Each corner of a quadcopter needs an arm that carries a motor 36.4 mm across, pulling up with as much as 38 N, and that an operator can replace after a crash. With the aircraft's centre as datum (x sideways, y aft, mm), the motor axis is at (164, 154), the arm runs inward at 36.5 degrees to x, and two flat plates grip it above and below as far out as about x = 40, with M3 screws at (28, 35) and (30.5, 63); the arm of the other side meets it at x = 0, where both share an M3 bolt at (0, 37). The motor has four M3 threads on a 19 mm circle, at 45 degrees to the arm, and a screw in the middle of its underside that must stay within reach; the other three corners are mirror images, and 8,000 arms are needed a year.

Stiffness under the motor decides the section. I cut the arm from 7.5 mm carbon laminate with fibres along it, 25 mm wide at the root and 13 mm at the neck, since the bending moment falls toward the motor. At 38 N the root sees 38 × 146 × 6 / (25.2 × 7.5²) = 23 MPa, and the tip rises about 1.3 mm at 50 GPa.

The piece is flat and has no top or bottom, so turning it over makes the opposite hand: one spare fits every corner.

The root ends 0.1 mm short of the centreline with a round notch for the shared bolt. The two roots then back each other up, yet each slides out sideways.

At the motor, at least 2.7 mm of laminate is left outside each screw hole, and an 8 mm opening lets a key reach the shaft's screw. The tip reaches about 11 mm past the motor, so it takes a knock from the end before the motor does.

The model, in CadQuery:

```python
"""Arm. The origin lies on the motor axis, in one flat face, and +x runs outward along the arm."""

from math import cos, dist, radians, sin
import cadquery as cq

MOTOR_X, MOTOR_Y = 164, 154
ARM_ANGLE = 36.5  # from the x axis
ARM_T = 7.5


def on_arm(x, y):
    """A place of the rear left quarter, as seen from its motor axis along the arm."""
    c, s = cos(radians(ARM_ANGLE)), sin(radians(ARM_ANGLE))
    return (x - MOTOR_X) * c + (y - MOTOR_Y) * s, (y - MOTOR_Y) * c - (x - MOTOR_X) * s


M3_CLEAR = 3.2
INNER_BOLT, OUTER_BOLT = (28, 35), (30.5, 63)
CENTRE_BOLT_Y = 37
SHANK_ROOT, SHANK_NECK = (-146, 12.6), (-22, 6.5)  # place and half width
MOTOR_PCD = 19  # the standard face of 3115 motors: four M3 set as a cross, 19 between opposite holes through the axis
MOTOR_HOLES = [(MOTOR_PCD / 2 * cos(radians(a)), MOTOR_PCD / 2 * sin(radians(a))) for a in range(45, 360, 90)]
SHAFT_OPENING = 8
ARM_TIP = [(-16, -8.5, 6), (-11, -12.5, 3), (-6, -12.5, 2), (-2.5, -9.5, 2), (1.5, -12.8, 2), (9, -11, 3), (13.5, -4.5, 3), (30, -2.5, 1),
           (24.5, 4.5, 2), (5, 12.8, 3), (1, 12.3, 2), (-2.5, 9.5, 2), (-6, 12.5, 2), (-11, 12.5, 3), (-16, 8.5, 6)]
ROOT_GAP = 0.1  # each root stops this short of the centreline
NOTCH_R = 1.7  # two roots close round each centre bolt, so that it clamps through solid laminate
ROOT_NOTCH = [(x, CENTRE_BOLT_Y + way * (NOTCH_R + 0.1), r) for x, way, r in ((ROOT_GAP, 1, 0), (2, 1, NOTCH_R), (2, -1, NOTCH_R), (ROOT_GAP, -1, 0))]
ROOT_FLANK = [(29, 22.5, 2), (42, 39, 6)]
ARM_ROOT = [(36, 73, 3), (28, 70.5, 3), (14, 57, 4), (9, 48, 3), (ROOT_GAP, 48, 1), *ROOT_NOTCH, (ROOT_GAP, 27, 1), (20, 21, 2)]
ARM_OUTLINE = ([(SHANK_ROOT[0], -SHANK_ROOT[1], 20), (SHANK_NECK[0], -SHANK_NECK[1], 10)] + ARM_TIP + [(*SHANK_NECK, 10), (*SHANK_ROOT, 3)]
               + [(*on_arm(x, y), r) for x, y, r in ARM_ROOT + ROOT_FLANK])


def outline(corners):
    """A sketch through the corners, each rounded to its own radius."""
    sketch = cq.Sketch().polygon([(x, y) for x, y, _ in corners + corners[:1]])
    for radius in sorted({r for _, _, r in corners if r}):
        places = [(x, y) for x, y, r in corners if r == radius]
        sketch = (
            sketch.vertices()
            .filter(lambda v: any(dist(p, v.toTuple()[:2]) < 1e-4 for p in places))
            .fillet(radius)
            .reset()
        )
    return sketch


ARM_HOLES = {M3_CLEAR: MOTOR_HOLES + [on_arm(*INNER_BOLT), on_arm(*OUTER_BOLT)], SHAFT_OPENING: [(0, 0)]}

result = cq.Workplane("XY").placeSketch(outline(ARM_OUTLINE)).extrude(ARM_T)
for d, places in ARM_HOLES.items():
    result = result.cut(cq.Workplane("XY").pushPoints(places).circle(d / 2).extrude(ARM_T))
```
